- Carries the rotor of a servo motor and drives the machine, at 3000 rpm.
- Datum: motor's mounting face z = 0, z rearward.
- Output: plain, 24 k6, z = -50 to 0, M8 centre thread to DIN 332 D. 800 N across it at z = -25; 35 N m peak.
- Front bearing: bore 25, z = 12.5 to 27.5, inner ring 33.6 mm outside, held by a circlip in front.
- Rotor core with end discs: bore 30, z = 40 to 142, key 8 x 7 x 90.
- Brake hub with shims: bore 26, z = 143.45 to 164.45, key 8 x 7 x 18, circlip behind; 13 N m.
- Rear bearing: bore 20, z = 191 to 205, circlip behind.
- Resolver rotor: bore 12, z = 211 to 233, key 4 x 4 x 12, nut M10 x 1, 11.4 mm high. Its angle must agree with the core's.
- The cover's inner face is at z = 247.
- 10,000 a year.

The front bearing goes on from the front, and the core, brake hub, rear bearing and resolver from the rear, so the diameters fall from a 33 mm shoulder towards both ends. The shoulder stays under the 33.6 mm inner ring. I turn the shaft from C45, mill the key seats and grind the bearing seats between centres.

Strength is no problem. Bearing centres lie at z = 20 and 198. The 24.4 mm relief behind the front bearing is the most stressed section: 34,600 N mm / 1,426 mm³ = 24 MPa in bending, with 12 MPa of shear at peak torque.

The core's seat is knurled to 30.04 mm, so that the sheets are gripped and centred while the key sets their angle. All three key seats lie in one line, which ties the resolver's angle to the core's.

Reliefs 0.3 mm deep at the shoulders give the grinding wheel room to run out and let parts seat square. The tail ends at z = 246, 1 mm short of the cover.

The part in FreeCAD (millimetres):

```python
"""Shaft."""

import math
import FreeCAD as App
import Part
from FreeCAD import Vector

FRONT_LEN = 41
STACK_LEN = 100
REAR_LEN = 53
REAR_AT = FRONT_LEN + STACK_LEN
HOUSING_AT = REAR_AT + REAR_LEN
REGISTER_H = 2
CLIP_PLAY = 0.05
LEAD_IN = 0.5
TAP_DRILL = {3: 2.5, 4: 3.3, 5: 4.2, 8: 6.8}
FRONT_CLIP_AT = 8
FRONT_BEARING, REAR_BEARING = (25, 52, 15, 33.6), (20, 47, 14, 28.6)    # 6205 and 6204
CLIP_52 = (52, 55, 2, 2.15, 4.7, 6.7)                                                                # DIN 472
CLIP_26, CLIP_25, CLIP_20 = (26, 24.9, 1.2, 1.3, 3.1, 4.5), (25, 23.9, 1.2, 1.3, 3, 4.4), (20, 19, 1.2, 1.3, 2.6, 4)     # DIN 471
BEARING_WAVE = (42, 51, 0.5, 2.5, 4)     # wave spring: inside, outside, thickness, fitted height, waves
FRONT_BEARING_AT = FRONT_CLIP_AT + CLIP_52[2] + BEARING_WAVE[3]
BULKHEAD = 48
LIP_T = 2
REAR_BEARING_AT = REAR_AT + BULKHEAD + LIP_T
SOCKET_END = 16
RESOLVER_LEN = 22
RESOLVER_AT = HOUSING_AT + SOCKET_END + 1
CORE_AT, CORE_LEN = FRONT_LEN + REGISTER_H, STACK_LEN - 2 * REGISTER_H
CORE_BORE = 30
DISC_T = 3
END_D, END_LEN, END_CHAMFER = 24, 50, 1
CENTRE_TAP, CENTRE_DRILL, CENTRE_MOUTH = 19, 25, 12
TAIL_CENTRE, UNDERCUT = 4, 0.3
SEAT_FIT, KNURL_FIT = 0.01, 0.04         # k5 seats, and the knurl under the core
SHOULDER_D, HUB_SEAT_D, NECK_D, TAIL_D, NUT_D = 33, 26, 25.6, 12, 10
SHAFT_END = 246
THREAD_AT, RELIEF_W, RELIEF_D = RESOLVER_AT + RESOLVER_LEN - 2, 2.5, 8.4
CORE_KEY, BRAKE_KEY, RESOLVER_KEY = (8, 7, 90, 4), (8, 7, 18, 4), (4, 4, 12, 2.5)      # DIN 6885 A: width, height, length, depth in the shaft
BRAKE_LEN = 20
BRAKE_GAP = 0.3
PRELOAD_SHIFT = 0.05                     # the wave spring moves the rotor so far back in the rear bearing, which is drawn centred
ARMATURE_T = 4.1
LEAF_T = 0.6
HUB_LEN = 20
SHIM = (26.1, 37, 0.5)                   # DIN 988, a pack at each end of the hub; what one gains the other loses, so the gap is set by 0.4 either way
BRAKE_AT = REAR_AT + BULKHEAD - BRAKE_LEN
ARMATURE_AT = BRAKE_AT - BRAKE_GAP - PRELOAD_SHIFT - ARMATURE_T
HUB_AT = ARMATURE_AT - LEAF_T - HUB_LEN
HUB_SHOULDER, HUB_CLIP_AT = HUB_AT - SHIM[2], HUB_AT + HUB_LEN + SHIM[2]
KEY_SEATS = [(CORE_KEY, CORE_BORE, CORE_AT + CORE_LEN / 2), (BRAKE_KEY, HUB_SEAT_D, HUB_AT + HUB_LEN / 2), (RESOLVER_KEY, TAIL_D, RESOLVER_AT + RESOLVER_LEN / 2)]
ORIGIN, AXIS_Z = Vector(0, 0, 0), Vector(0, 0, 1)


def slope(degrees):
    return math.tan(math.radians(degrees))


def profile(*points):
    """A half section (radius, z) to revolve about z."""
    corners = [Vector(r, 0, z) for r, z in points]
    return Part.Face(Part.makePolygon(corners + corners[:1]))


def ring(inside, outside, z0, z1):
    return profile((inside / 2, z0), (outside / 2, z0), (outside / 2, z1), (inside / 2, z1))


def tapped(thread, full, drilled):
    """A blind tapped hole with its drill point, from z = 0 down."""
    core = TAP_DRILL[thread] / 2
    section = profile((0, 0), (thread / 2, 0), (thread / 2, -full), (core, -full), (core, -drilled), (0, -drilled - core * slope(20)))
    return section.revolve(ORIGIN, AXIS_Z, 360)


def facing_front(x, y, z):
    return App.Placement(Vector(x, y, z), App.Rotation(Vector(1, 0, 0), 180))


def key_slot(key, diameter, at):
    """The outline of a key, or of its seat, on the floor of that seat in the top of the shaft."""
    r, y = key[0] / 2, diameter / 2 - key[3]
    z0, z1 = at - key[2] / 2 + r, at + key[2] / 2 - r
    a, b, c, d = Vector(-r, y, z0), Vector(r, y, z0), Vector(r, y, z1), Vector(-r, y, z1)
    return Part.Face(Part.Wire([
        Part.Arc(a, Vector(0, y, z0 - r), b).toShape(),
        Part.LineSegment(b, c).toShape(),
        Part.Arc(c, Vector(0, y, z1 + r), d).toShape(),
        Part.LineSegment(d, a).toShape()]))


def shaft_steps():
    """(diameter, from, to, chamfer), from the shaft end to the tail."""
    core, neck = CORE_AT - DISC_T, HUB_CLIP_AT + 3.5
    return [(END_D, -END_LEN, 0, END_CHAMFER),
            (FRONT_BEARING[0] + SEAT_FIT, 0, FRONT_BEARING_AT + FRONT_BEARING[2], 0.3),
            (SHOULDER_D, FRONT_BEARING_AT + FRONT_BEARING[2], core, LEAD_IN),
            (CORE_BORE + KNURL_FIT, core, HUB_SHOULDER, LEAD_IN),
            (HUB_SEAT_D + 2 * SEAT_FIT, HUB_SHOULDER, neck, 0.2),
            (NECK_D, neck, REAR_BEARING_AT, 0.3),
            (REAR_BEARING[0] + SEAT_FIT, REAR_BEARING_AT, RESOLVER_AT, LEAD_IN),
            (TAIL_D - 2 * SEAT_FIT, RESOLVER_AT, THREAD_AT, 0.3),
            (NUT_D, THREAD_AT, SHAFT_END, 0.8)]


def shaft_grooves():
    """(root, from, width): three circlip grooves, the reliefs at the shoulders, and the thread's relief."""
    steps, wide = shaft_steps(), CLIP_25[3]
    return [(CLIP_25[1], FRONT_BEARING_AT - CLIP_25[2] - CLIP_PLAY, wide),
            *[(round(d - 2 * UNDERCUT, 1), end - wide, wide) for d, _, end, _ in steps[:2]],
            (CLIP_26[1], HUB_CLIP_AT - CLIP_PLAY, wide),
            (CLIP_20[1], REAR_BEARING_AT + REAR_BEARING[2] - CLIP_PLAY, wide),
            *[(round(d - 2 * UNDERCUT, 1), start, wide) for d, start, _, _ in (steps[3], steps[4], steps[6], steps[7])],
            (RELIEF_D, THREAD_AT, RELIEF_W)]


points = [(0, -END_LEN)]
for k, (d, start, end, edge) in enumerate(shaft_steps()):
    points += [(d / 2 - edge, start), (d / 2, start + edge)] if k <= 2 else [(d / 2, start)]
    points += [(d / 2, end - edge), (d / 2 - edge, end)] if k >= 2 else [(d / 2, end)]
shaft = profile(*points, (0, SHAFT_END)).revolve(ORIGIN, AXIS_Z, 360)
for root, start, width in shaft_grooves():
    shaft = shaft.cut(ring(root, root + 2, start, start + width).revolve(ORIGIN, AXIS_Z, 360))
shaft = shaft.cut(tapped(8, CENTRE_TAP, CENTRE_DRILL).transformed(facing_front(0, 0, -END_LEN).toMatrix()))
shaft = shaft.cut(Part.makeCone(CENTRE_MOUTH / 2, 0, CENTRE_MOUTH / 2 / slope(30), Vector(0, 0, -END_LEN)))
shaft = shaft.cut(Part.makeCone(TAIL_CENTRE / 2, 0, TAIL_CENTRE / 2 / slope(30), Vector(0, 0, SHAFT_END), Vector(0, 0, -1)))
for seat in KEY_SEATS:
    shaft = shaft.cut(key_slot(*seat).extrude(Vector(0, 5, 0)))

result = shaft.removeSplitter()
Part.show(result)
```
